- The slewing body of a robot arm: it turns on J1 and carries the shoulder, J2.
- Datum: J1 axis, z from the arm's mounting face; x forward, y left.
- J1 reducer case: flange at z = 228, pilot 208 mm, up to sixteen M10 on a 232 mm circle. A 100-tooth gear, module 2, turns above it.
- J1 motor: upright, 130 mm flange, pilot 110, M8 on 145; its 23-tooth pinion meets that gear.
- Cable tube, 70 mm, through the middle, in a 90 mm seal.
- J2 axis: x = 75, z = 425. A like motor has its face at y = -50. The reducer's carrier, 160 mm, with twelve M12 on 89, has its face at y = -84.
- Camera mast: M10 at x = -50 and -8, y = 82 and 122.
- A 20 mm stop pin at radius 139, straight ahead (y = 0).
- Two earth lugs on the deck, and two cable ties, one beside the J2 motor and one on the round skirt: an M6 screw each.
- Load: J2 peak 3,060 N m. Grease must stay in.
- 120 a year.

Two drives at right angles need one stiff body, so the turret is a single ductile-iron sand casting: a round gear room with an upright cheek beside it.

The J1 motor's place follows from the gears: 2 × (23 + 100) / 2 = 123 mm behind the axis. There its pinion room meets the reducer's screw circle, so that screw is left out and fifteen remain.

The J2 motor and reducer sit on opposite faces of the cheek, 34 mm apart, with a seal bore between them. Where the cheek rises from the deck it is about 49 × 197 mm. J2's peak stresses it there by 3,060 N m / 314,000 mm³ = 10 MPa. The section serves stiffness, and a gusset backs its foot.

The seats for J1 motor and mast share one height, z = 302, and are milled together. Walls have draft of 1 to 3°. Grease ports lead into both gear rooms.

The part in CadQuery (millimetres):

```python
"""Turret."""

import math
import cadquery as cq

TOP, SIDE, END = "XY", "XZ", "YZ"
CENTRE = [(0, 0)]


def polar(radius, angle, about=(0, 0)):
    return about[0] + radius * math.cos(math.radians(angle)), about[1] + radius * math.sin(math.radians(angle))


def ring(diameter, count, start=0, about=(0, 0)):
    return [polar(diameter / 2, start + k * 360 / count, about) for k in range(count)]


def grid(us, vs):
    return [(u, v) for u in us for v in vs]


def both(half, middle=0):
    return middle - half, middle + half


SHOULDER_OUT, SHOULDER_UP = 75, 425
SHOULDER = (SHOULDER_OUT, SHOULDER_UP)
DRAFT, STOCK, SPOT, LEAD = 1.5, 3, 2, 0.5
PITCH = {6: 1, 8: 1.25, 10: 1.5}
TAP_DRILL = {6: 5, 8: 6.8, 10: 8.5}
CLEAR = {12: 13.5}
CORD, SQUEEZED, CORD_ROOM = 2, 1.5, 2.6  # O-rings: squeezed by 25%, in a recess that they fill to 80% at most
MOTOR_SIDE, MOTOR_PILOT, MOTOR_SPIGOT, MOTOR_CIRCLE, MOTOR_SCREW, MOTOR_REACH = 130, 110, 5, 145, 8, 50
J1_PILOT, J1_FLANGE_TO, J1_CASE_HOLES = 208, 56, ring(232, 16, 180)[1:]
J2_BODY, J2_CARRIER, J2_CARRIER_HOLES, J2_CARRIER_SCREW = 184, 160, ring(89, 12, 15, SHOULDER), 12
CARRIER_SEAT = 4
INPUT_SEAL, CARRIER_RING = (35, 52, 7), 46
J1_FACE = 172
STOP_RADIUS = 139
STOP_PIN = (20, 50)
BUFFER = (26, 16)
TURRET_RADIUS, TURRET_TOP, TURRET_TAPER, GEAR_ROOM = 148, 302, 3, 274
TURRET_FACE, TURRET_DECK = J1_FACE + J1_FLANGE_TO, TURRET_TOP - 2
J1_MODULE = 2
J1_PINION = 23
J1_WHEEL = 100
J1_MOTOR_AT = (-J1_MODULE * (J1_PINION + J1_WHEEL) / 2, 0)
TUBE_SEAL = (70, 90, 10)
J2_MOTOR_FACE, J2_FACE, CHEEK_RADIUS = 50, 84, 96
BUNDLE_TIE = (SHOULDER_OUT - MOTOR_SIDE / 2 - 7, SHOULDER_UP)
MAST_SEAT, MAST_FOOT_HOLES = ((-66, 8), (67, 137)), grid((-50, -8), (82, 122))
TURRET_EARTHS = [(-2, 54), (-36, 42)]


def turn(axis, angle):
    return cq.Location((0, 0, 0), axis, angle)


def on(plane, points, height=0):
    """Places on a face that looks along the plane's normal."""
    return [cq.Location(cq.Plane.named(plane)) * cq.Location((u, v, height)) for u, v in points]


def under(plane, points, height=0):
    """Places on a face that looks the other way."""
    return [place * turn((1, 0, 0), 180) for place in on(plane, points, height)]


def radial(plane, angle, radius, height, about=(0, 0), lean=0):
    """A place on a round wall that stands on the plane; lean is the wall's taper."""
    return on(plane, [about], height)[0] * turn((0, 0, 1), angle) * cq.Location((radius, 0, 0)) * turn((0, 1, 0), 90 - lean)


def level(height):
    return cq.Workplane(TOP, origin=(0, 0, height))


def shape(points, radius):
    """A sketch through the points, its corners rounded."""
    return cq.Sketch().face(cq.Wire.makePolygon([cq.Vector(u, v, 0) for u, v in points], close=True)).vertices().fillet(radius)


def oblong(us, vs, radius):
    return shape([(us[0], vs[0]), (us[1], vs[0]), (us[1], vs[1]), (us[0], vs[1])], radius)


def belt(workplane, circles):
    """The outline of a belt round circles (u, v, radius), which are listed anticlockwise."""
    normals = [math.degrees(math.atan2(b[1] - a[1], b[0] - a[0]) - math.acos((a[2] - b[2]) / math.dist(a[:2], b[:2]))) for a, b in zip(circles, [*circles[1:], circles[0]])]
    outline = workplane
    for k, here in enumerate(circles):
        start, sweep = normals[k - 1], (normals[k] - normals[k - 1]) % 360
        first = polar(here[2], start, here)
        outline = outline.lineTo(*first) if k else outline.moveTo(*first)
        outline = outline.threePointArc(polar(here[2], start + sweep / 2, here), polar(here[2], start + sweep, here))
    return outline.close()


def blend(body, other, radius):
    """Joins the other body on and rounds the seam between the two."""

    def on_seam(edge):
        middle = cq.Vertex.makeVertex(*edge.positionAt(0.5).toTuple())
        return all(middle.distance(piece.val()) < 0.01 for piece in (body, other))

    return body.union(other).edges().filter(on_seam).fillet(radius)


def sink(places, profile):
    """Cutters at each place, turned from a profile (diameter, z)."""
    tool = cq.Workplane("XZ").polyline([(d / 2, z) for d, z in profile]).close().revolve(360, (0, 0, 0), (0, 1, 0)).val()
    return cq.Compound.makeCompound([tool.moved(place) for place in places])


def drilled(places, d, depth):
    """Through holes."""
    return sink(places, [(0, 0), (d, 0), (d, -depth), (0, -depth)])


def drill_point(d):
    return d / 2 * math.tan(math.radians(20))


def tapped(places, size, depth):
    core, deep = TAP_DRILL[size], depth + 3 * PITCH[size]
    return sink(places, [(0, 0), (size, 0), (size, -depth), (core, -depth), (core, -deep), (0, -deep - drill_point(core))])


def grease_ports(places, deep):
    """M8 for a grease nipple, drilled on into the gear room. J1's room has its inlet and vent here; J2's has its inlet here and its vent in the lower arm. Set screws shut them all."""
    core, step, passage = TAP_DRILL[8], 20, 5
    return sink(places, [(0, 0), (8, 0), (8, -13), (core, -13), (core, -step), (passage, -step - 0.3 * (core - passage)), (passage, -deep), (0, -deep)])


def reamed(places, d, depth):
    core, deep = round(d) - 0.2, depth + 1
    return sink(places, [(0, 0), (d, 0), (d, -depth), (core, -depth), (core, -deep), (0, -deep - drill_point(core))])


def bored(places, *steps):
    """A stepped bore: (diameter, depth), or (diameter, depth, lead-in) for a seat."""
    profile, top = [(0, 0)], 0
    for d, depth, *lead in steps:
        profile += [(d + 2 * lead[0], -top), (d, -top - lead[0])] if lead else [(d, -top)]
        profile, top = [*profile, (d, -depth)], depth
    return sink(places, [*profile, (0, -top)])


def round_pilot(pilot):
    """The first step of a bore, for an O-ring that lies round the other piece's pilot."""
    return pilot + 2 * CORD_ROOM, SQUEEZED


def faced(us, vs):
    """The stock that is milled away over a seat."""
    return cq.Workplane(TOP, origin=(us[0], vs[0], TURRET_TOP)).box(us[1] - us[0], vs[1] - vs[0], STOCK, centered=False)


def motor_holes(about=(0, 0)):
    return ring(MOTOR_CIRCLE, 4, 45, about)


def on_skirt(angle, height):
    return radial(TOP, angle, TURRET_RADIUS - (height - TURRET_FACE + STOCK) * math.tan(math.radians(TURRET_TAPER)), height, lean=TURRET_TAPER)


def on_cheek(angle, out):
    return radial(SIDE, angle, CHEEK_RADIUS, out, SHOULDER)


J1_PORTS, J2_INLET = [on_skirt(angle, 264) for angle in (64, 136)], [on_cheek(30, J2_FACE - 5)]
TURRET_TIES = [under(SIDE, [BUNDLE_TIE], J2_MOTOR_FACE)[0], on_skirt(232, 280)]

foot, lean = TURRET_FACE - STOCK, math.tan(math.radians(1))
top, near = SHOULDER_UP + CHEEK_RADIUS, J2_FACE + CARRIER_SEAT + SPOT
spread = (top - foot) * lean

# carries J2
cheek = (
    belt(cq.Workplane(SIDE), [(SHOULDER_OUT, SHOULDER_UP, CHEEK_RADIUS), (SHOULDER_OUT, foot - 20, CHEEK_RADIUS + 5)])
    .extrude(120)
    .intersect(
        cq.Workplane(END)
        .polyline([(-J2_MOTOR_FACE + 1, top + 1), (-near, top + 1), (-near - spread, foot + 10), (-J2_MOTOR_FACE + 1 + spread, foot + 10)])
        .close()
        .extrude(300, both=True)
    )
    .edges()
    .filter(lambda e: e.Center().z > foot + 20 and abs(e.tangentAt(0.5).y) < 0.5)
    .fillet(6)
)

form = (
    belt(level(foot), [(0, 0, TURRET_RADIUS), (160, -78, 28), (160, 10, 28)])
    .extrude(TURRET_DECK - foot, taper=TURRET_TAPER)
    .faces(">Z")
    .edges()
    .fillet(8)
)
# seat of the J1 motor
motor_block = level(foot).placeSketch(oblong(both(69, J1_MOTOR_AT[0]), both(69), 18)).extrude(TURRET_TOP + STOCK - foot, taper=DRAFT)
form = blend(form, motor_block, 3)
# seat of the mast
mast_block = level(foot).placeSketch(oblong(*MAST_SEAT, 14)).extrude(TURRET_TOP + STOCK - foot, taper=DRAFT)
form = blend(form, mast_block, 3)
form = blend(form, cheek, 6)
gusset = (
    level(TURRET_TOP - 6)
    .placeSketch(oblong((152, 172), (-60, 26), 6), oblong((154, 168), (-60, -44), 5).moved(cq.Location((0, 0, 58))))
    .loft()
)
form = form.union(gusset)

# lightens the cheek's foot
pocket = (
    level(foot)
    .placeSketch(shape([(104, -108), (172, -86), (172, -22), (130, -22)], 10))
    .extrude(48, taper=3)
    .faces(">Z")
    .edges()
    .fillet(5)
)

room = GEAR_ROOM - TURRET_FACE
turret = (
    form.cut(pocket)
    .cut(level(TURRET_FACE).rect(600, 600).extrude(-2 * STOCK))
    .cut(bored(under(TOP, CENTRE, TURRET_FACE), round_pilot(J1_PILOT), (J1_PILOT, room, LEAD), (TUBE_SEAL[1], room + TUBE_SEAL[2] + 0.5, LEAD), (74, TURRET_TOP - TURRET_FACE)))
    .cut(tapped(under(TOP, J1_CASE_HOLES, TURRET_FACE), 10, 17))
    .cut(reamed(under(TOP, [(STOP_RADIUS, 0)], TURRET_FACE), STOP_PIN[0], STOP_PIN[1] - BUFFER[1]))
    .cut(faced(both(76, J1_MOTOR_AT[0]), both(80)))
    .cut(faced((-80, 14), (58, 148)))
    .cut(bored(on(TOP, [J1_MOTOR_AT], TURRET_TOP), round_pilot(MOTOR_PILOT), (MOTOR_PILOT, MOTOR_SPIGOT + 1, LEAD), (J1_MODULE * J1_PINION + 12, MOTOR_REACH + 12)))
    .cut(tapped(on(TOP, motor_holes(J1_MOTOR_AT), TURRET_TOP), 8, 18))
    .cut(tapped(on(TOP, MAST_FOOT_HOLES, TURRET_TOP), 10, 17))
    .cut(tapped(on(TOP, TURRET_EARTHS, TURRET_DECK), 6, 11))
    .cut(tapped(TURRET_TIES, 6, 12))
    .cut(grease_ports(J1_PORTS, 44))
    .cut(grease_ports(J2_INLET, CHEEK_RADIUS - 19))
)

# The bores of J2: motor on one side of the wall, the reducer's carrier on the other, a seal between.
heads, wall = MOTOR_SPIGOT + J2_CARRIER_SCREW + 1, J2_FACE - J2_MOTOR_FACE
turret = (
    turret.cut(bored(under(SIDE, [SHOULDER], J2_MOTOR_FACE - 6), (round(1.38 * MOTOR_SIDE), 6), (MOTOR_PILOT, 6 + heads, LEAD), (INPUT_SEAL[1], 6.5 + heads + INPUT_SEAL[2], LEAD), (42, 7 + wall)))
    .cut(bored(on(SIDE, [SHOULDER], J2_FACE + CARRIER_SEAT + 6), (J2_BODY + 6, 6), (J2_CARRIER, 6 + CARRIER_SEAT, LEAD), (CARRIER_RING + 2 * CORD, 6 + CARRIER_SEAT + SQUEEZED)))
    .cut(drilled(on(SIDE, J2_CARRIER_HOLES, J2_FACE), CLEAR[J2_CARRIER_SCREW], wall - heads))
    .cut(tapped(under(SIDE, motor_holes(SHOULDER), J2_MOTOR_FACE), MOTOR_SCREW, 2.5 * MOTOR_SCREW))
)

result = turret
```
